One end of a toothed belt has to be anchored under the carriage of a linear axis. Your part holds it from above. Take the carriage's underside as zero, depths downward, and lengths from the carriage's middle.

It sits in a groove 24.6 mm wide, between −48 and +1 mm. Two M5 screws come down through the carriage at −18, ±6.25 from the centre line, and reach 5.5 mm deep. The belt, 15 mm wide, lies teeth down on a toothed plate, 25 × 23.6 mm, whose top is 7.33 mm deep and whose middle is at −33.5. That plate has M2.5 threads at ±9.4. Above the plate the belt's back is 1.23 mm thick. An M3 bolt, 3 mm deep on the centre line, arrives from the plus end and draws the belt taut against this part.

Belt pull is up to 395 N. We build 200 axes a year, with one each.

The M5 screws have only 5.5 mm to grip, little more than their diameter. That is enough in steel and short in aluminium, so the holder is S235, milled from flat bar.

It is a block 47 × 23.6 × 7.33 mm, filling the height between carriage and toothed plate. A bed 15.2 mm wide runs along its underside. It is 1.03 mm deep, so closing the clamp squeezes the belt's back by 0.2 mm and presses the teeth home.

The M2.5 clamp screws go in from above beside the belt, in notches open to the sides, so their heads stay below the carriage. The belt can then be clamped before the holder goes under the carriage.

The plus end is tapped M3, 13 mm deep, for the tension bolt. The hole stops just short of the M5 threads.

The model, in CadQuery:

```python
"""Fixed holder."""

from math import pi
import cadquery as cq

PITCH = {2: 0.4, 2.5: 0.45, 3: 0.5, 4: 0.7, 5: 0.8, 6: 1}
CLEAR = {2: 2.4, 2.5: 2.7, 3: 3.4, 4: 4.5, 5: 5.5, 6: 6.6}
AXIS_Z = 22
BELT_PITCH = 3
BELT_BACK = 0.85
BELT_LAND = 0.38
SMALL_TEETH = 20
SMALL_R = SMALL_TEETH * BELT_PITCH / (2 * pi)
SEAT_Z = 38.5
HOLDER_SCREW_Y = 6.25
FIXED_X = -18
HOLDER_W, FIXED_HOLDER = 23.6, (-47, 0, -33.5)
BELT_BED = 15.2
BELT_SQUEEZE = 0.2
CLAMP_SCREW_Y, CLAMP_SEAT, CLAMP_NOTCH = 9.4, 4.6, 5
TENSION_Z, TENSION_THREAD = 35.5, 13
CLAMP_Z = AXIS_Z + SMALL_R - BELT_LAND
HOLDER_T, BED_DEPTH = SEAT_Z - CLAMP_Z, BELT_LAND + BELT_BACK - BELT_SQUEEZE


def blind_hole(d, depth, core, drilled):
    """A hole along -z: d across to its depth, then the drill's size and point."""
    return (
        cq.Workplane("XZ")
        .polyline([(0, 0), (d / 2, 0), (d / 2, -depth), (core / 2, -depth), (core / 2, -drilled), (0, -drilled - 0.3 * core)])
        .close()
        .revolve(360, (0, 0), (0, 1))
    )


def tapped_hole(d, depth, drilled):
    return blind_hole(d, depth, d - PITCH[d], drilled)


def make_holder(start, end, clamp_x, screw_x):
    """z = 0 lies on the clamp plate, and the belt's back in the bed above it. The clamp's screws go in from above."""
    length = end - start
    bed = cq.Workplane("XY", origin=(start, 0, 0)).box(length, BELT_BED, BED_DEPTH, centered=(False, True, False))
    return (
        cq.Workplane("XY", origin=(start, 0, 0))
        .box(length, HOLDER_W, HOLDER_T, centered=(False, True, False))
        .cut(bed)
        .faces(">Z")
        .workplane(origin=(0, 0, 0))
        .pushPoints([(screw_x, -HOLDER_SCREW_Y), (screw_x, HOLDER_SCREW_Y)])
        .hole(5)
        .pushPoints([(clamp_x, -CLAMP_SCREW_Y), (clamp_x, CLAMP_SCREW_Y)])
        .hole(CLEAR[2.5])
        .pushPoints([(clamp_x, -HOLDER_W / 2), (clamp_x, HOLDER_W / 2)])
        .slot2D(HOLDER_W - 2 * CLAMP_SCREW_Y + CLAMP_NOTCH, CLAMP_NOTCH, 90)
        .cutBlind(CLAMP_SEAT - HOLDER_T)
    )


tension_hole = (
    tapped_hole(3, TENSION_THREAD, TENSION_THREAD + 1.5)
    .rotate((0, 0, 0), (0, 1, 0), 90)
    .translate((FIXED_HOLDER[1], 0, TENSION_Z - CLAMP_Z))
)

result = make_holder(*FIXED_HOLDER, FIXED_X).cut(tension_hole)
```
